Each side of the carrier has a track frame made of two upright 8 mm steel plates, 92 mm apart inside. I need the piece that closes the frame on top and backs the suspension's polyurethane buffers. Two a carrier, 80 a year.

Take the plates' front ends as datum. Their top edges run level to 1,660 mm and then slope down; the front corners are rounded to 10 mm.

Three buffers, 50 mm across, hang underneath on the frame's centre line at 152, 822 and 1,482 mm. Each has an M10 stud 10 mm long. Their mounting face must lie 10 mm below the plates' top edges. At full bump each pushes up with 13 kN.

The track's upper run passes 20 mm above the plates' top edges at the front end, and higher behind it. Mud falls on everything here.

The piece must join two loose plates into a channel, open below for the suspension, and take 13 kN upward at three points. A flat strip of S355, laser-cut and welded along both edges, does both.

It is 92 mm wide, to fit between the plates, and 1,650 mm long, from the end of the rounded front corner to where the slope begins.

I choose 10 mm of thickness. The strip then lies flush with the plates' edges while its underside is at the height the buffers need, and the M10 stud finds thread over its full 10 mm.

For strength I count a strip 142 mm long round each hole, less the hole's 10 mm, resting freely on the side plates. It bends at 218 Nm / 2,200 mm³ = 99 MPa, and the welded edges make it stiffer than that.

The three holes are tapped on the centre line.

The part in OpenSCAD (millimetres):

```openscad
// Frame cap.
//
// x runs to the rear, with the plates' front ends at x = -800; z = 0 is the underside, where the buffers sit.

$fn = 96;
eps = 0.01;

BOGIE_X0 = -653;
BOGIE_PITCH = 670;
BOGIE_X = [for (k = [0:2]) BOGIE_X0 + k * BOGIE_PITCH];
CRANK_WAY = [1, 1, -1];  // the side of its bogie on which each crank is pivoted
CRANK_ARM = 125;
BUFFER_DX = 120;
FRAME_Y = 46;
FRAME_CAP_T = 10;
FRAME_X = [-800, 1165];
FRAME_SLOPE_X = 860;

CRANK_X = [for (i = [0:2]) BOGIE_X[i] + CRANK_WAY[i] * CRANK_ARM];
BUFFER_X = [for (i = [0:2]) CRANK_X[i] - CRANK_WAY[i] * BUFFER_DX];

module cap() {
    difference() {
        translate([FRAME_X[0] + 10, -FRAME_Y, 0])
            cube([FRAME_SLOPE_X - FRAME_X[0] - 10, 2 * FRAME_Y, FRAME_CAP_T]);
        for (x = BUFFER_X)
            translate([x, 0, -eps])
                cylinder(d = 10, h = FRAME_CAP_T + 2 * eps);
    }
}

cap();
```
